- Seals and insulates a wired feeder magnet and grips its cord.
- Datum: centre of the pole faces; "back" is away from them.
- Core: 60 wide, 30 high, 41 mm deep; poles stay bare, 0.4 mm from an armature.
- Coil: 38.1 wide, 48.4 high, 2 to 31 mm back. Sleeved splices on it reach 27.6 mm up, 4 to 18 mm back.
- Steel angle: upright 53 wide, 41 to 45.8 mm back; its foot's underside, 22 mm below datum, sits on a pedestal that starts 41 mm back. Setting play 2 mm.
- Cord: 6.5 mm, jacket starting 31.7 back and 25.5 mm up, falling 12 degrees rearwards, with a crimped ring; 100 N pull.
- Earth: M4 x 35 screw down through the middle of the core's yoke, 36 mm back, with the cord's ring lug under its head and a nut below; its tip is 18.7 mm below datum.
- Cover over live parts: 2 mm.
- Room: 80 wide, 38 up, 32 down, 47 mm back.
- Oil mist, vibration, 16 W of heat.
- 3,000 yearly.

Epoxy cast under vacuum fills round the turns and joints, and needs only a split mould that seals on poles, angle and cord.

The body follows its contents as a cross. Shoulders 71 mm wide and 45 mm high cover the core's sides by about 5 mm. Humps 55 mm wide cover the coil, to 61 mm high in all. Shoulders and humps taper by 1 degree toward the poles for release. Even so, 3.2 mm remains over the splice sleeves.

The lower hump hangs 7.5 mm below the foot's underside, so it stops 38 mm back, 3 mm ahead of the pedestal. Behind it a 6 mm lip wraps the angle's heel, flush with the foot.

The rear face at 44 mm takes in about 12.5 mm of cord jacket with its ring. The cord leaves through a mouth rounded to 1.5 mm, so that it does not bend over a sharp edge. The front is ground flush with the poles.

The part in FreeCAD (millimetres):

```python
"""Encapsulation. The casting, ground flush: stock, the grinding allowance on its face, is 0.

X runs back from the pole faces and Z up; the brief's datum, the centre of the pole faces, is at Z = 29.5.
"""

import math

import FreeCAD as App
import Part
from FreeCAD import Vector

LEG = 10  # outer leg and window; the centre leg is twice as wide
CORE_W = 6 * LEG
CORE_D, WINDOW_D = 41, 31
WELD_CHAMFER = 5  # on the yoke's corners; it leaves a groove under each end of the bracket's upright
STACK, CORE_Z = 30, 14.5
CORE_TOP = CORE_Z + STACK
EARTH_X = WINDOW_D + LEG / 2
EARTH_D = 4
SCREW_L, HEAD_D = 35, 8
NUT_AF, NUT_H = 7, 2.2
WASHER_T = 0.5
LUG_T, LUG_L, LUG_BARREL = 0.8, 11, 4.6
LEAD_ON_YOKE = 8  # how far the earth wire runs along the yoke behind its lug
ANGLE_LEG, ANGLE_T, ANGLE_L, TOE_R = 31.75, 4.76, 53, 2
FOOT_Z = 7.5
WELD_GROOVE = WELD_CHAMFER - (CORE_W - ANGLE_L) / 2
WELD_LAP, WELD_RUN = 1, 2.5  # a bead fills each groove, laps the upright's end and is carried on to the top sheet, so that it ties every sheet
LAYERS = 12
WIRE_D = 0.5
ENAMELLED_D = 0.566
BULGE = 1.1
BUILD = round(LAYERS * ENAMELLED_D * BULGE, 1)
WRAP_T = 0.2
BOBBIN_L, BOBBIN_WALL, LEG_PLAY, STACK_PLAY = 29, 1.1, 0.25, 0.4
FLANGE_H, FLANGE_RIM = BUILD + WRAP_T, 1
BORE_W, BORE_H = 2 * LEG + 2 * LEG_PLAY, STACK + 2 * STACK_PLAY
TUBE_W, TUBE_H = BORE_W + 2 * BOBBIN_WALL, BORE_H + 2 * BOBBIN_WALL
LEAD_PITCH = 8
SLEEVE_D = 3.4
SLEEVE_L = 14
SPLICE_Y, SPLICE_Z = TUBE_H / 2 + FLANGE_H + SLEEVE_D / 2, 9  # their middle, in the bobbin's frame
BODY_L, BODY_W, BODY_H, BODY_R = 44, 71, 61, 7
SHOULDER_Z, SHOULDER_H, HUMP_W = 8.5, 45, 55
LIP_L, LIP_W, LIP_R = 6, 70.5, 3  # the lip wraps the angle's heel, flush with the foot; the lower hump ends at it
BODY_DRAFT, EDGE_R = 1, 0.8
CORD_D, CORD_DROOP, MOUTH_R = 6.5, 12, 1.5
RING_D = 7.5
RING_L = 4
RING_AT = 7
JACKET_START = Vector(WINDOW_D + 0.7, 0, 55)
JACKET_WAY = Vector(math.cos(math.radians(CORD_DROOP)), 0, -math.sin(math.radians(CORD_DROOP)))
JACKET_GRIP = JACKET_START + JACKET_WAY * RING_AT
LEAD_ROOM, LEAD_BEND, LEAD_Y, LEAD_Z = 3.6, 6, LEAD_PITCH / 2, 54.7
LEAD_WAYS = {
    "L": [(18, -LEAD_Y, LEAD_Z), (23, -LEAD_Y, LEAD_Z), (33, -0.5, LEAD_Z)],
    "N": [(18, LEAD_Y, LEAD_Z), (23, LEAD_Y, LEAD_Z), (33, 0, LEAD_Z)],
    "PE": [(EARTH_X, 10, 46.8), (EARTH_X, 22, 46.8), (22, 22, LEAD_Z), (22, 8.5, LEAD_Z), (33, 0.5, LEAD_Z)],
}
YZ = App.Rotation(Vector(1, 1, 1), 120)  # x to y, y to z, z to x
BODY_PLACE = App.Placement(Vector(0, 0, 0), YZ)
COIL_PLACE = App.Placement(Vector(WINDOW_D - BOBBIN_L, 0, CORE_Z + STACK / 2), YZ)
SPLICE_PLACES = [COIL_PLACE * App.Placement(Vector(side * LEAD_Y, SPLICE_Y, SPLICE_Z), App.Rotation()) for side in (-1, 1)]


def rounded_rectangle(width, height, radius, centre):
    """A wire parallel to XY"""
    x, y = width / 2 - radius, height / 2 - radius
    corners = [Vector(x, y, 0), Vector(-x, y, 0), Vector(-x, -y, 0), Vector(x, -y, 0)]
    arcs = [Part.makeCircle(radius, centre + corner, Vector(0, 0, 1), 90 * i, 90 * (i + 1)) for i, corner in enumerate(corners)]
    edges = []
    for arc, following in zip(arcs, arcs[1:] + arcs[:1]):
        edges += [arc, Part.makeLine(arc.Vertexes[-1].Point, following.Vertexes[0].Point)]
    return Part.Wire(edges)


def make_lead(way, diameter, bend):
    """A round wire along these points, bent at the inner ones"""
    points = [Vector(*point) for point in way]
    edges = []
    start = points[0]
    for before, corner, after in zip(points, points[1:], points[2:]):
        back = (before - corner).normalize()
        onward = (after - corner).normalize()
        half = back.getAngle(onward) / 2
        setback = bend / math.tan(half)
        middle = corner + (back + onward).normalize() * (bend / math.sin(half) - bend)
        first, last = corner + back * setback, corner + onward * setback
        edges += [Part.LineSegment(start, first).toShape(), Part.Arc(first, middle, last).toShape()]
        start = last
    edges.append(Part.LineSegment(start, points[-1]).toShape())
    section = Part.Wire([Part.makeCircle(diameter / 2, points[0], points[1] - points[0])])
    return Part.Wire(edges).makePipeShell([section], True, False)


def make_core(stock=0):
    """The welded stack, with that much grinding stock on its poles."""
    side, front = CORE_W / 2, -stock
    outline = [
        (front, -side), (CORE_D - WELD_CHAMFER, -side), (CORE_D, WELD_CHAMFER - side),
        (CORE_D, side - WELD_CHAMFER), (CORE_D - WELD_CHAMFER, side), (front, side),
        (front, 2 * LEG), (WINDOW_D, 2 * LEG), (WINDOW_D, LEG), (front, LEG),
        (front, -LEG), (WINDOW_D, -LEG), (WINDOW_D, -2 * LEG), (front, -2 * LEG),
        (front, -side),
    ]
    sheet = Part.Face(Part.makePolygon([Vector(x, y, CORE_Z) for x, y in outline]))
    return sheet.extrude(Vector(0, 0, STACK))


def make_bracket():
    """The angle's upright; the rest of the angle lies outside the resin"""
    upright = Part.makeBox(ANGLE_T, ANGLE_L, ANGLE_LEG, Vector(CORE_D, -ANGLE_L / 2, FOOT_Z))
    toe = [e for e in upright.Edges
           if e.CenterOfMass.x > CORE_D + ANGLE_T - 0.01 and e.CenterOfMass.z > FOOT_Z + ANGLE_LEG - 0.01]
    return upright.makeFillet(TOE_R, toe)


def make_earth_nut():
    """Without its bore, which the screw fills"""
    radius = NUT_AF / 2 / math.cos(math.radians(30))
    corners = [
        Vector(EARTH_X + radius * math.cos(math.radians(angle)), radius * math.sin(math.radians(angle)), CORE_Z - NUT_H)
        for angle in range(30, 390, 60)
    ]
    return Part.Face(Part.makePolygon(corners + corners[:1])).extrude(Vector(0, 0, NUT_H))


def make_sleeve():
    """A splice's sleeve, with the room between it and the coil"""
    r, z = SLEEVE_D / 2, -SLEEVE_L / 2
    left, right = Vector(-r, 0, z), Vector(r, 0, z)
    arc = Part.Arc(left, Vector(0, r, z), right).toShape()
    sides = Part.makePolygon([right, Vector(r, -SLEEVE_D, z), Vector(-r, -SLEEVE_D, z), left])
    return Part.Face(Part.Wire([arc] + sides.Edges)).extrude(Vector(0, 0, SLEEVE_L))


def coil_room():
    """What the taped coil takes in the resin; the thin films of resin between coil and legs are not drawn"""
    outline = rounded_rectangle(TUBE_W + 2 * FLANGE_H, TUBE_H + 2 * FLANGE_H, BOBBIN_WALL + FLANGE_H, Vector(0, 0, 0))
    room = Part.Face(outline).extrude(Vector(0, 0, BOBBIN_L))
    width = CORE_W - 2 * LEG
    parts = [Part.makeBox(width, STACK, BOBBIN_L, Vector(-width / 2, -STACK / 2, 0))]
    for x in (-LEAD_Y, LEAD_Y):  # start and finish run through the slots to the splices
        z = FLANGE_RIM / 2
        parts.append(make_lead([(x, TUBE_H / 2, z), (x, SPLICE_Y, z), (x, SPLICE_Y, SPLICE_Z)], WIRE_D, WIRE_D))
    return room.multiFuse(parts).removeSplitter().transformed(COIL_PLACE.toMatrix())


def wiring_room():
    """What jacket, cores, splices and earth joint take in the resin, which really lies close round them"""
    jacket = Part.makeCylinder(CORD_D / 2, BODY_L / 2, JACKET_START - JACKET_WAY, JACKET_WAY)
    parts = [Part.makeCylinder(RING_D / 2, RING_L, JACKET_GRIP - JACKET_WAY * (RING_L / 2), JACKET_WAY)]
    parts += [make_sleeve().transformed(place.toMatrix()) for place in SPLICE_PLACES]
    parts += [
        Part.makeCylinder(HEAD_D / 2, JACKET_GRIP.z - CORE_TOP, Vector(EARTH_X, 0, CORE_TOP)),  # the film between screw head and cord is not drawn
        Part.makeBox(LUG_BARREL, LUG_L, WASHER_T + LUG_BARREL, Vector(EARTH_X - LUG_BARREL / 2, 0, CORE_TOP)),
        Part.makeBox(LEAD_ROOM - 1, LUG_L + LEAD_ON_YOKE, LEAD_ROOM, Vector(EARTH_X - (LEAD_ROOM - 1) / 2, 0, CORE_TOP)),
        Part.makeCylinder(EARTH_D / 2, SCREW_L, Vector(EARTH_X, 0, CORE_TOP + WASHER_T + LUG_T - SCREW_L)),
        make_earth_nut(),
    ]
    parts += [make_lead(way, LEAD_ROOM, LEAD_BEND) for way in LEAD_WAYS.values()]
    return jacket.multiFuse(parts).removeSplitter()


def weld_room():
    """What the two beads between core and bracket take in the resin; the beads themselves are not drawn"""
    corner = Vector(CORE_D, ANGLE_L / 2 - WELD_GROOVE, CORE_Z)
    outline = [(0, 0), (0, WELD_GROOVE), (WELD_LAP, WELD_GROOVE), (-WELD_RUN, WELD_RUN), (0, 0)]
    bead = Part.Face(Part.makePolygon([corner + Vector(x, y, 0) for x, y in outline])).extrude(Vector(0, 0, STACK))
    return bead.fuse(bead.mirror(Vector(0, 0, 0), Vector(0, 1, 0)))


def resin_inserts(stock=0):
    return {"core": make_core(stock), "bracket": make_bracket(), "welds": weld_room(),
            "coil": coil_room(), "wiring": wiring_room()}


def drafted_block(front, rear, width, bottom, top, radius):
    inset = (rear - front) * math.tan(math.radians(BODY_DRAFT))
    middle, height = (bottom + top) / 2, top - bottom
    block = Part.makeLoft([
        rounded_rectangle(width - 2 * inset, height - 2 * inset, radius - inset, Vector(0, middle, front)),
        rounded_rectangle(width, height, radius, Vector(0, middle, rear)),
    ], True, True)
    block = block.makeFillet(EDGE_R, [e for e in block.Edges if e.BoundBox.ZLength < 0.1])
    return block.transformed(BODY_PLACE.toMatrix())


stock = 0

resin = drafted_block(-stock, BODY_L, BODY_W, SHOULDER_Z, SHOULDER_Z + SHOULDER_H, BODY_R)  # shoulders, over the core
resin = resin.fuse(drafted_block(-stock, BODY_L - LIP_L, HUMP_W, 0, CORE_TOP, BODY_R)).removeSplitter()  # lower hump, over the coil
resin = resin.fuse(drafted_block(-stock, BODY_L, HUMP_W, CORE_Z, BODY_H, BODY_R)).removeSplitter()  # upper hump, over coil and cord

# lip
lip = Part.Face(rounded_rectangle(LIP_W, STACK, LIP_R, Vector(0, FOOT_Z + STACK / 2, BODY_L - LIP_L))).extrude(Vector(0, 0, LIP_L))
lip = lip.makeFillet(EDGE_R, [e for e in lip.Edges if e.BoundBox.ZMin > BODY_L - 0.01])
resin = resin.fuse(lip.transformed(BODY_PLACE.toMatrix())).removeSplitter()

for body in resin_inserts(stock).values():
    resin = resin.cut(body)
resin = resin.removeSplitter()

# the cord's mouth
mouth = [e for e in resin.Edges if isinstance(e.Curve, Part.Ellipse) and abs(e.CenterOfMass.x - BODY_L) < 0.01]
resin = resin.makeFillet(MOUTH_R, mouth)

result = resin
Part.show(result)
```
